- Soft cover for the fixed front handle of a one-hand rivet tool. The fingers wrap round it and pull with up to 400 N.
- Datum: the centre of the handle's arc in side view, which lies in front of the handle.
- The metal handle's finger face is at radius 106 mm near the top, growing to 110 mm at the tip. Its rear face is at 122.5 mm. It is 19 mm wide and keeps this form from about 30° above the horizontal to its tip, 33.4° below.
- A 2 mm wire hinges across the handle at radius 117.2 mm, 31.2° below. The cover must hold the wire where it is put. Outside, the wire's legs are 25 mm apart, joined to the hinge ends by bends of 4 mm radius.
- The closing lever strikes the rear face about 16° above the horizontal.
- Rain, sun, oily hands.
- 20,000 a year.

The cover must stay on a curved handle without glue, so I mould it in thermoplastic rubber with a hollow 0.3 mm smaller all round than the metal. It goes on stretched. The handle's rear face is an arc and its depth shrinks toward the tip, so a core of the same form lets the warm moulding slide off along the curve.

The sides and rear are moulded 2.8 mm thick, which makes the cover 24 mm wide off the handle. Stretched over the 19 mm metal it grows to at most 24.6 mm, which leaves at least 0.2 mm to each leg of the wire. The tip is closed. On the finger side a spur rises 7 to 9 mm above the surface beside it, to stop the fingers sliding. Curved grooves on both flanks add hold when wet.

The wire passes through 1.7 mm eyes, which pinch it by 0.3 mm. Each eye flares to 6 mm at the outside, to clear the wire's bend: at the face of the fitted cover the bend reaches 2.9 mm from the hinge line, so with a 3.5 mm flare it would dig up to 1.2 mm into the rubber. Only at the flare's root does the bend still press 0.5 mm into the rubber, which adds to the pinch. The last groove but one is 2 mm shorter than the one above it, which leaves 1 mm of rubber between it and the flare.

CAD program (CadQuery, mm):

```python
"""Front grip. X runs to the rear and Z up; side views are (x, z). The datum, the centre of the handle's arc, is at x = -72, z = -131."""

from math import cos, degrees, radians, sin, tan
import cadquery as cq


def polar(centre, r, angle):
    return cq.Vector(centre) + cq.Vector(r * cos(radians(angle)), r * sin(radians(angle)))


def slope(angle):
    return tan(radians(angle))


def space(point, y=0):
    return cq.Vector(point.x, y, point.y)


DRAFT = 1.5
FRONT_CENTRE, HANDLE_BACK, HANDLE_HALF, HANDLE_NOSE, HANDLE_END = cq.Vector(-72, -131), 122.5, 9.5, 6.5, -33.4
NECK = [(8, 1, 24, 13.2), (1, 1.2, 26, 13.2), (-6, 2, 28, 13.2), (-14, 4.6, 32, 13.2), (-21, 8, 35, 13.2), (-27, 10.7, 34.2, 13.2), (-33, 13, 32.1, 12.9), (-40, 15, 32.6, 12.2), (-48, 16.7, 33.4, 11.7),
        (-57, 17.7, 34.2, 11.4), (-66, 18, 34.9, 10.6), (-73, 18.4, 36.2, 9.8), (-80, 20.3, 39.3, HANDLE_HALF), (-89, 24.8, 43.1, HANDLE_HALF)]  # z, front, back, half width
HANDLE = [(15, 106.2), (9, 106.9), (3, 107.6), (-3, 108.3), (-9, 108.9), (-15, 109.4), (-21, 109.8), (-27, 110), (-33, 110.1), (-39, 110.1)]  # angle, radius of the front
GRIP_WALL, GRIP_STRETCH, GRIP_EDGE, GRIP_TIP = 2.5, 0.3, 3.5, 5
FRONT_MOUTH, FRONT_MOUTH_TILT, FRONT_END = cq.Vector(30, -78.8), 2.5, -35.2
FRONT_GRIP = [*[(a, 102.7, 9) for a in (36, 33, 30, 27, 24)], (21, 102.9, 9), (18, 103.2, 9), (15, 103.6, 9), (12, 103.9, 9), (9, 104.1, 9), (6.8, 103.8, 9.6), (5.1, 102.5, 11.3), (3.9, 100.2, 14), (3.1, 98, 16.4),
              (2.2, 97.1, 17.4), (1.3, 98, 16.5), (0.7, 100.2, 14.4), (-0.2, 102.8, 11.9), (-1.7, 104.7, 10), (-3.8, 105.7, 9), (-7, 106.1, 9), (-12, 106.5, 9),
              (-18, 107, 9), (-24, 107.3, 9), (-28.5, 107.4, 9), (-31.3, 107.4, 9)]
FRONT_GROOVES = [(17, -4.15, 3, (114, 108.6, 104.5), (2.2, 6)), (-11.6, -3.7, 5, (116.3, 111.2, 107.9), (2.4, 6)),
                 (-29.5, 0, 1, (114.7, 111.2, 107.9), (1.8, 5.4)), (-32, 0, 1, (112.8, 110.4, 108.3), (1.3, 3.2))]  # the last two stop short of the eye's flare
GROOVE_R, GROOVE_LIFT = 0.85, (0.15, 0.15, 0.2, 0.45, 1.1)
LOOP_AT = cq.Vector(28.3, -191.7)
LOOP_HALF = 13.5
EYE_MOUTH, EYE_D, EYE_END = 6, 1.7, 10.6  # the front grip's eyes pinch the wire, so that the loop stays where it is put, and flare to clear its bends
SPAN_STEPS = 6  # points on each span of a section's curve


def curve_points(poles):
    """Points on the smooth quadratic curve that the poles control."""
    poles = [cq.Vector(*pole) for pole in poles]
    joints = [poles[0], *[(a + b) * 0.5 for a, b in zip(poles[1:-2], poles[2:-1])], poles[-1]]
    points = []
    for start, pole, end in zip(joints, poles[1:-1], joints[1:]):
        for n in range(SPAN_STEPS):
            t = n / SPAN_STEPS
            points.append(start * (1 - t) ** 2 + pole * (2 * t * (1 - t)) + end * t ** 2)
    return [(p.x, p.y) for p in [*points, poles[-1]]]


def section(crest, flat, half, nose, edge):
    """A handle's section between two points of the side view: elliptic at the crest, flat with round edges opposite."""
    deep = (flat - crest).Length
    side = [(deep, half - edge), (deep, half), (deep - 2 * edge, half), (0.55 * nose, half), (0, 0.42 * half)]
    points = curve_points(side + [(x, -y) for x, y in side[::-1]])
    way = space(flat - crest)
    plane = cq.Plane(space(crest), way, way.cross(cq.Vector(0, 1, 0)))
    return cq.Workplane(plane).spline(points, parameters=[n / SPAN_STEPS for n in range(len(points))]).close().val()


def lofted(sections):
    return cq.Workplane(obj=cq.Solid.makeLoft(sections))


def half_space(origin, normal):
    """A block that fills the side of a plane that its normal points to."""
    return cq.Workplane(cq.Plane(origin, normal=normal)).rect(800, 800).extrude(400)


def handle(less=0):
    rows = [(cq.Vector(front + less, z), cq.Vector(back - less, z), half) for z, front, back, half in NECK]
    rows += [(polar(FRONT_CENTRE, r + less, a), polar(FRONT_CENTRE, HANDLE_BACK - less, a), HANDLE_HALF) for a, r in HANDLE]
    shape = lofted([section(front, back, half - less, HANDLE_NOSE, 1.5) for front, back, half in rows])
    for side in (1, -1):
        shape = shape.intersect(half_space(space(polar(FRONT_CENTRE, HANDLE_BACK, HANDLE_END)), space(polar((0, 0), 1, HANDLE_END + 90), side * slope(2 * DRAFT))))
    return shape


def grip_skin(centre, rows, flat, half, end, tip_r):
    """A grip's outside, closed by a rounded tip."""
    rows = [(a, r, nose, 0) for a, r, nose in rows]
    for turn in (15, 35, 55, 72, 88):
        back = GRIP_TIP * (1 - sin(radians(turn)))
        rows.append((end + degrees(back / flat), tip_r, rows[-1][2], GRIP_TIP * (1 - cos(radians(turn)))))
    return lofted([section(polar(centre, r + less, a), polar(centre, flat - less, a), half - less, nose - less * 0.9, GRIP_EDGE - less / 2) for a, r, nose, less in rows])


def wire(path, d):
    return cq.Workplane(cq.Plane(path.positionAt(0), normal=path.tangentAt(0))).circle(d / 2).sweep(path).val()


def grooves(skin, centre, fields):
    """Round cutters for the curved grooves on both sides; they lift out of the skin toward the crest."""
    solid = skin.val()
    face = max(solid.Faces(), key=lambda f: f.Area())
    cutters = []
    for first, step, count, radii, sweep_round in fields:
        for k in range(count):
            line = cq.Edge.makeThreePointArc(*[space(polar(centre, r, first + k * step + a), -15) for r, a in zip(radii, (0, *sweep_round))])
            points = []
            for n, lift in enumerate(GROOVE_LIFT):
                start = line.positionAt(n / 4)
                inside = cq.Edge.makeLine(start, cq.Vector(start.x, 0, start.z)).intersect(solid)
                point = min((v.Center() for v in inside.Vertices()), key=lambda p: p.y)
                points.append(point + face.normalAt(point) * lift)
            cutters.append(wire(cq.Edge.makeSpline(points), 2 * GROOVE_R))
    return cq.Compound.makeCompound(cutters + [cutter.mirror("XZ") for cutter in cutters])


def front_grip_blank():
    grip = grip_skin(FRONT_CENTRE, FRONT_GRIP, HANDLE_BACK + GRIP_WALL, HANDLE_HALF + GRIP_WALL, FRONT_END, FRONT_GRIP[-1][1])
    grip = grip.intersect(half_space(space(FRONT_MOUTH), space(polar((0, 0), 1, FRONT_MOUTH_TILT - 90))))
    grip = grip.faces(">Z").edges().fillet(1)
    grip = grip.cut(grooves(grip, FRONT_CENTRE, FRONT_GROOVES))
    eye = [(EYE_END, EYE_D), (HANDLE_HALF + GRIP_WALL - 0.3, EYE_MOUTH), (LOOP_HALF, EYE_MOUTH), (LOOP_HALF, 0)]
    profile = [(y, d / 2) for y, d in [(-y, d) for y, d in eye[::-1]] + eye]
    eyes = cq.Workplane("YZ", origin=space(LOOP_AT).toTuple()).polyline(profile).close().revolve(360, (0, 0), (1, 0))
    return grip.cut(eyes)


result = front_grip_blank().cut(handle(GRIP_STRETCH))
```
